- Joins a rover's leg to its steered wheel and houses the steering gearmotor.
- Datum: wheel axle, z up the steering axis, x toward the leg.
- Below: two bearings 17 × 30 × 7 with a 6 mm spacer, from z = 122 to 142, held by a 38 mm ring with four M2 screws on a 34 mm circle.
- Above: a motor mount, 27 mm across with a 30 mm flange resting at z = 156, locked by two opposed M4 dog-point screws at z = 152.
- Gearmotor 22 mm across, up to z = 218.5. A cap with a 36 mm spigot closes the top.
- The motor drives through a square coupling with 0.06 mm of play, so its axis must match the bearings'.
- Leg: two 6 mm pins along y at x = 27, z = 155 and 203. The lower link is 16 wide, the upper 8. Both rise from the pins toward the rover, at 5 to 50° to x.
- Load: 62 N at the ground, z = -100, along x, or along y with the wheel steered square. The lower link alone takes the load along y.
- Sand and dust. Eight a year.

Everything hangs on one axis, so I mill the housing in one piece from 6061. The bearing bore and the 27 mm mount seat are both cut from below in the same set-up. With only 0.06 mm of play in the coupling, two settings would risk making it bind.

The ground load turns about the lower pin: 62 × 255 / 48 = 329 N along x on the upper pin, and 391 N on the lower. The links' slope adds to that. At 50° the upper pin takes 329 / cos 50° = 512 N, and the lower also gets 329 × tan 50° = 392 N along z, which makes 554 N. The lugs are 25 wide, with slots 0.4 wider than the links. That leaves 4.3 mm cheeks at the lower pin, so 554 / (6 × 8.6) = 10.7 MPa. With the wheel steered square, the load tilts the lower pin in its cheeks, whose middles are 20.7 apart: 62 × 255 / 20.7 = 764 N on each, and 764 / (6 × 4.3) = 29.6 MPa. That is the worst case, and still little for 6061-T6, which yields at about 275 MPa.

The body is 38 mm outside. Round the bearings that gives a 4 mm wall, enough for the M2 threads. Round the motor it is bored to 35.6, leaving 1.2 mm. That tube carries the bending between the lugs, and 329 × 48 / 1,240 mm³ = 13 MPa is little. The top 3 mm is a true 36 mm seat for the pressed cap. A hollow collar, 54 across, surrounds the bearings.

The model, in CadQuery:

```python
"""Steering housing. Holds the steering gearmotor over the spindle's bearings; two pairs of lugs take the strut and the rod."""

import cadquery as cq

LEAD = 0.4  # lead-in of seats and spigots
N7 = 0.01
PITCH = {2: 0.4, 2.5: 0.45, 3: 0.5, 4: 0.7, 5: 0.8}
B6903_OUTSIDE, B6903_WIDTH = 30, 7
MOUNT_SCREW_D = 4  # ISO 4028
PIN = 6
BUSH_L = 8
HEAD_D = 38
HEAD_BORE = 36
HEAD_FOOT = 122
HEAD_TOP = 213
HEAD_FLOOR = 156
COLLAR_D, COLLAR_FOOT, COLLAR_TOP = 54, 126, 135
RETAINER_CIRCLE = 34
SPACER_L = 6
STEER_FACE = 154.5
MOUNT_D = 27
MOUNT_FOOT = 149.5
PIN_OUT, PIN_UP, LUG_R, LUG_W, LUG_ROOT, LUG_PLAY = 27, 155, 7, 25, 20, 0.4
ROD_ABOVE = 48

HEAD_SEAT = HEAD_FOOT + 2 * B6903_WIDTH + SPACER_L
HEAD_PINS = (PIN_UP, PIN_UP + ROD_ABOVE)
low, high, end = *HEAD_PINS, PIN_OUT + LUG_R

# Head with a rib for the lugs, blended into the round
head = (
    cq.Workplane("XY", origin=(0, 0, COLLAR_TOP))
    .circle(HEAD_D / 2)
    .extrude(HEAD_TOP - COLLAR_TOP)
    .union(
        cq.Workplane("XY", origin=(0, 0, COLLAR_TOP))
        .box(end + 1, LUG_W, HEAD_TOP - COLLAR_TOP, centered=(False, True, False))
    )
    .edges("|Z")
    .edges("<X")
    .fillet(8.5)
)

# Side view of the lugs
root_r = 5
lugs = (
    cq.Workplane("XZ")
    .moveTo(-40, COLLAR_TOP - 1)
    .lineTo(-40, HEAD_TOP)
    .lineTo(LUG_ROOT + 2, HEAD_TOP)
    .lineTo(end - 4 * 12 / 13, high + 5 + 4 * 5 / 13)  # the top falls 5 in 12, rounded by 6
    .tangentArcPoint((end, high + 1), relative=False)
    .lineTo(end, high)
    .tangentArcPoint((PIN_OUT, high - LUG_R), relative=False)
    .lineTo(LUG_ROOT + root_r, high - LUG_R)
    .tangentArcPoint((LUG_ROOT, high - LUG_R - root_r), relative=False)
    .lineTo(LUG_ROOT, low + LUG_R + root_r)
    .tangentArcPoint((LUG_ROOT + root_r, low + LUG_R), relative=False)
    .lineTo(PIN_OUT, low + LUG_R)
    .tangentArcPoint((end, low), relative=False)
    .tangentArcPoint((PIN_OUT, low - LUG_R), relative=False)
    .lineTo(LUG_ROOT + root_r, low - LUG_R)
    .tangentArcPoint((LUG_ROOT, low - LUG_R - root_r), relative=False)
    .lineTo(LUG_ROOT, COLLAR_TOP + root_r)
    .tangentArcPoint((LUG_ROOT + root_r, COLLAR_TOP), relative=False)
    .lineTo(end, COLLAR_TOP)
    .lineTo(end, COLLAR_TOP - 1)
    .close()
    .extrude(30, both=True)
)
body = head.intersect(lugs)

for bushes, z0, z1 in ((2, low - LUG_R - 6, (low + high) / 2), (1, (low + high) / 2, HEAD_TOP + 1)):
    gap = bushes * BUSH_L + LUG_PLAY
    body = body.cut(
        cq.Workplane("XY", origin=(LUG_ROOT, 0, z0))
        .box(end + 1 - LUG_ROOT, gap, z1 - z0, centered=(False, True, False))
    )

# Collar, hollow from below, and the foot of the head
collar = (
    cq.Workplane("XY", origin=(0, 0, COLLAR_FOOT))
    .circle(COLLAR_D / 2)
    .extrude(COLLAR_TOP - COLLAR_FOOT)
    .cut(
        cq.Workplane("XY", origin=(0, 0, COLLAR_FOOT))
        .circle((COLLAR_D - 3) / 2)
        .circle(HEAD_D / 2)
        .extrude(COLLAR_TOP - 2 - COLLAR_FOOT)
    )
    .union(
        cq.Workplane("XY", origin=(0, 0, HEAD_FOOT))
        .circle(HEAD_D / 2)
        .extrude(COLLAR_FOOT - HEAD_FOOT)
    )
)
body = body.union(collar)

# Seats: N7 for the bearings, H7 for the rest
seat_r = (B6903_OUTSIDE - N7) / 2
bores = (
    cq.Workplane("XZ")
    .polyline(
        [
            (0, HEAD_FOOT),
            (seat_r + LEAD, HEAD_FOOT),
            (seat_r, HEAD_FOOT + LEAD),
            (seat_r, HEAD_SEAT),
            (MOUNT_D / 2, HEAD_SEAT),
            (MOUNT_D / 2, HEAD_FLOOR - LEAD),
            (MOUNT_D / 2 + LEAD, HEAD_FLOOR),
            (HEAD_BORE / 2 - 0.2, HEAD_FLOOR),
            (HEAD_BORE / 2 - 0.2, HEAD_TOP - 3),
            (HEAD_BORE / 2, HEAD_TOP - 3),
            (HEAD_BORE / 2, HEAD_TOP - LEAD),
            (HEAD_BORE / 2 + LEAD, HEAD_TOP),
            (0, HEAD_TOP),
        ]
    )
    .close()
    .revolve(360, (0, 0), (0, 1))
)
body = body.cut(bores)

# Mount screws, on both sides of the head
body = body.cut(
    cq.Workplane("XZ", origin=(0, 0, (MOUNT_FOOT + STEER_FACE) / 2))
    .circle(MOUNT_SCREW_D / 2)
    .extrude(HEAD_D / 2 + 1, both=True)
)

# Tapped holes of the retainer
d, depth = 2, 6
core, deep = d - PITCH[d], depth + 3 * PITCH[d]
tap = (
    cq.Workplane("XZ", origin=(RETAINER_CIRCLE / 2, 0, HEAD_FOOT))
    .polyline([(0, 0), (d / 2, 0), (d / 2, depth), (core / 2, depth), (core / 2, deep), (0, deep + 0.3 * core)])
    .close()
    .revolve(360, (0, 0), (0, 1))
)
for k in range(4):
    body = body.cut(tap.rotate((0, 0, 0), (0, 0, 1), 45 + k * 90))

# Reamed holes of the pins
body = (
    body.copyWorkplane(cq.Workplane("ZX", origin=(0, LUG_W / 2, 0)))
    .pushPoints([(z, PIN_OUT) for z in HEAD_PINS])
    .cskHole(PIN, PIN + 0.6, 90)
)

result = body
```
